Design the side of a small two-wheeled indoor robot. It carries a drive motor and ties the robot's base, deck and two end boards together. We need two a year.

Datum: the motor's axis, and the side's outer face.
- Motor: 42 mm square with its corners cut off 4 mm at 45 degrees, 32 mm long, boss 22 x 2 mm, four M3 threads 4.5 mm deep on a 31 mm square. Its shaft points outward. Its back must stay short of the robot's midplane, 34 mm in from the outer face, where a second motor begins.
- Base: 22 mm below the axis. M2.5 screws at 28 mm fore and aft, 3.5 mm in from the outer face, reaching 6 mm up.
- Deck: 30.5 mm above. M3 screws at 33.5 mm fore and aft, 3 mm in, reaching 4.4 mm.
- End boards: 42.5 mm fore and aft. M3 screws 17 mm below and 25.5 mm above, 3 mm in, reaching 4.4 mm.
- A wheel turns 2.8 mm outside the outer face.

A hand on the deck puts 50 N through each side, and the wheel takes it 6.5 mm outside.

The deck and both end boards screw into this part's edges, so the edges set its thickness. At 6 mm, an M3 thread in the middle keeps 1.5 mm of metal on each side.

A 32 mm motor behind 6 mm of plate would cross the midplane. I sink it 4.5 mm into a pocket, which leaves a 1.5 mm web under its flange and 0.5 mm of air behind it. The pocket is 42.6 mm wide, with 3.5 mm corners for the cutter, and runs out through the lower edge. A 22.1 mm bore centres the boss, and four 3.4 mm holes take the motor's screws.

The wheel's 50 N acts about 8 mm from the flange. That is 400 N mm, or 13 N across the 31 mm screw square, so the thin web is enough.

Edge holes for M3 stop at 6 mm: there an end hole is still 1.5 mm from the deck screw's thread. Two shallow spots, 2 mm across, mark the outer face under the deck screws and leave 1 mm over the threads.

I mill pocket and bores in 6061 from the inner face, spot the outer one, then drill and tap the edges in a jig.

CAD program (CadQuery, mm):

```python
"""Side plate. Its outer face lies on z = 0, with z pointing outward, and the motor's axis runs through the origin; x runs fore and aft, y is up.

WALL_SCREW_Z and SPOT_Z are heights above the floor, where the motor's axis is at 27. BASE_SCREW_X counts from the robot's midplane.
"""

import cadquery as cq

WIDTH = 68
CLEARANCE = 3  # under the base plate
BASE_T = 2
SIDE_L, SIDE_H, SIDE_T = 85, 52.5, 6
SIDE_WEB = 1.5  # left under the motor's flange
POCKET_PLAY, POCKET_R = 0.3, 3.5  # round the motor
PILOT_BORE = 22.1  # NEMA 17 centring boss
WALL_SCREW_Z = (10, 52.5)
DECK_SCREW_Y = 33.5
SPOT_D, SPOT_DEEP, SPOT_Z = 2, 0.5, 55.5  # a flat-bottomed spot hole in the side plate's face under each deck screw
BASE_SCREW_X, BASE_SCREW_Y = 30.5, 28
EDGE_TAP, EDGE_DRILL = 5.2, 6  # depths of the M3 holes in the side plates' edges
FOOT_TAP, FOOT_DRILL = 6.8, 7.6  # depths of the M2.5 holes in their lower edges
M3 = 3
M3_CORE = 2.5
M3_CLEAR = 3.4
M25 = 2.5
M25_CORE = 2.05
LEAD_IN = 0.3
FLOOR_Z = CLEARANCE + BASE_T
DECK_Z = FLOOR_Z + SIDE_H
WALL_Y = SIDE_L / 2
TYRE_D = 54
AXLE_Z = TYRE_D / 2
MOTOR_S = 42
MOTOR_PITCH = 31


def row(count, pitch, y=0):
    return [((k - (count - 1) / 2) * pitch, y) for k in range(count)]


MOTOR_HOLES = [(x, y) for x in (-MOTOR_PITCH / 2, MOTOR_PITCH / 2) for y in (-MOTOR_PITCH / 2, MOTOR_PITCH / 2)]
SIDE_FOOT, SIDE_TOP = FLOOR_Z - AXLE_Z, DECK_Z - AXLE_Z
SIDE_M3 = [((s * WALL_Y, z - AXLE_Z, -SIDE_T / 2), (-s, 0, 0)) for s in (-1, 1) for z in WALL_SCREW_Z]
SIDE_M3 += [((s * DECK_SCREW_Y, SIDE_TOP, -SIDE_T / 2), (0, -1, 0)) for s in (-1, 1)]
SIDE_M25 = [((s * BASE_SCREW_Y, SIDE_FOOT, BASE_SCREW_X - WIDTH / 2), (0, 1, 0)) for s in (-1, 1)]
SIDE_SPOTS = row(2, 2 * DECK_SCREW_Y, SPOT_Z - AXLE_Z)
POCKET_HALF = MOTOR_S / 2 + POCKET_PLAY

# the motor's pocket, open toward the base
pocket = (
    cq.Workplane("XY", origin=(0, -POCKET_R, -SIDE_T))
    .rect(2 * POCKET_HALF, 2 * (POCKET_HALF + POCKET_R))
    .extrude(SIDE_T - SIDE_WEB)
    .edges("|Z")
    .fillet(POCKET_R)
)

plate = (
    cq.Workplane("XY", origin=(0, (SIDE_FOOT + SIDE_TOP) / 2, -SIDE_T))
    .box(SIDE_L, SIDE_H, SIDE_T, centered=(True, True, False))
    .cut(pocket)
    .faces(">Z")
    .workplane(origin=(0, 0, 0))
    .hole(PILOT_BORE)
    .edges(cq.selectors.NearestToPointSelector((0, 0, -SIDE_WEB)))
    .chamfer(LEAD_IN)
    .faces(">Z")
    .workplane(origin=(0, 0, 0))
    .pushPoints(MOTOR_HOLES)
    .hole(M3_CLEAR)
    .pushPoints(SIDE_SPOTS)
    .hole(SPOT_D, SPOT_DEEP)
)

for holes, thread, core, tapped, drilled in ((SIDE_M3, M3, M3_CORE, EDGE_TAP, EDGE_DRILL), (SIDE_M25, M25, M25_CORE, FOOT_TAP, FOOT_DRILL)):
    for at, way in holes:
        edge = cq.Workplane(cq.Plane(origin=at, normal=way))
        plate = plate.cut(edge.circle(thread / 2).extrude(tapped))
        plate = plate.cut(edge.circle(core / 2).extrude(drilled))

result = plate
```
